Design the piston body for the middle valve of a flugelhorn. Heights are from the low port with the valve at rest; angles are seen from above.

- It slides in a 17 mm bore, sealing 0.2 bar by fit and oil, and moves down 15 mm.
- Casing ports: A at 0°, +5; B at 180°, 0; C at 270°, 0; D at 270°, +18.
- At rest it joins A to B. Pressed, it joins B to C and A to D.
- The passages are 11 mm tubes, fixed in with heat. They turn at heights -1, 12.6 and 26.5, on the axis or within 1 mm of it.
- A plug with a 15.75 mm spigot fits the foot at -8.5.
- A spring barrel with the same spigot sits on the top at +42. Its flange has a flat 6.45 mm from the axis, facing 90°, and must go in at one angle only.
- Players must be able to tell it from the other two pistons.
- It should be light. 400 a year.

The piston is stainless 304 tube, 16.97 mm outside and 15.8 mm inside. The wall of about 0.6 mm keeps it light, and 0.03 mm of clearance lets oil seal it. Brazing the passages moves so thin a wall, so the outside is ground afterwards.

Six 11.05 mm holes are milled along the slopes of the passages, with 0.05 mm for braze. The mouths that serve B and C when pressed lie 90° apart at one height and leave a land just under 1 mm wide on the outside. That is the narrowest land, and it leaves no room for a larger passage.

The tube is reamed to take both spigots. Its rim is cut back to +42 except for a tongue 2 mm high, whose face lies 6.5 mm from the axis. The barrel's flat sits against it, so the barrel fits one way round. Two 1 mm notches in the tongue mark this as the second piston.

CAD program (CadQuery, mm):

```python
"""Second piston."""

import math

import cadquery as cq

PLAY = 0.05
STROKE = 15
STEP = 5
RISE = 18
BEARINGS = ((180, 0, 225), (0, 180, 270), (180, 0, 315))  # of the high, the low and the upper port of each valve
CASING_D = 19
CASING_BORE = 17
PISTON_D, PISTON_BORE, PISTON_FOOT, PISTON_TOP = CASING_BORE - 0.03, 15.8, -8.5, 42
LINER_D = 11
TURNS = ((-1, 0), (12.6, 0.13), (26.5, 0.025))  # where the passages turn: height, and share of the way from the axis to their mouths
TONGUE_Y, TONGUE_H, TICK = 6.5, 2, 1  # the tongue keys the barrel's flat; one, two or three ticks in it tell the pistons apart
ON_BASE = (True, True, False)


def tube(d, bore, length):
    return cq.Workplane("XY").circle(d / 2).circle(bore / 2).extrude(length)


def bore(start, direction, d, depth):
    """The cutter of a flat-bottomed hole."""
    return cq.Solid.makeCylinder(d / 2, depth, start, direction)


def ports(valve):
    """The mouths of the high and low through ports, and of the lower and upper slide ports."""
    high, low, upper = BEARINGS[valve]
    r = CASING_BORE / 2
    return [
        cq.Vector(r * math.cos(math.radians(a)), r * math.sin(math.radians(a)), z)
        for a, z in ((high, STEP), (low, 0), (270, 0), (upper, RISE))
    ]


def passages(valve):
    """A piston's half passages as (turn, mouth): straight on at rest, into and out of the slide when pressed."""
    high, low, lower, upper = ports(valve)
    up, found = cq.Vector(0, 0, STROKE), []
    for (z, share), (a, b) in zip(TURNS, ((high, low), (low + up, lower + up), (high + up, upper + up))):
        turn = cq.Vector(share * (a.x + b.x) / 2, share * (a.y + b.y) / 2, z)
        found += (turn, a), (turn, b)
    return found


def ticks(valve):
    return [(2 * n - valve) * TICK for n in range(valve + 1)]


valve = 1

part = (
    tube(PISTON_D, PISTON_BORE, PISTON_TOP + TONGUE_H - PISTON_FOOT)
    .rotate((0, 0, 0), (0, 0, 1), 90)
    .translate((0, 0, PISTON_FOOT))
)
part = part.cut(
    cq.Workplane("XY", origin=(0, TONGUE_Y - CASING_D / 2, PISTON_TOP))
    .box(CASING_D, CASING_D, TONGUE_H, centered=ON_BASE)
)
part = part.cut(
    cq.Workplane("XY", origin=(0, TONGUE_Y, PISTON_TOP + TONGUE_H))
    .pushPoints([(x, 0) for x in ticks(valve)])
    .box(TICK, CASING_D, 2 * TICK)
)
for turn, mouth in passages(valve):
    part = part.cut(bore(turn, mouth - turn, LINER_D + PLAY, CASING_D))

result = part
```
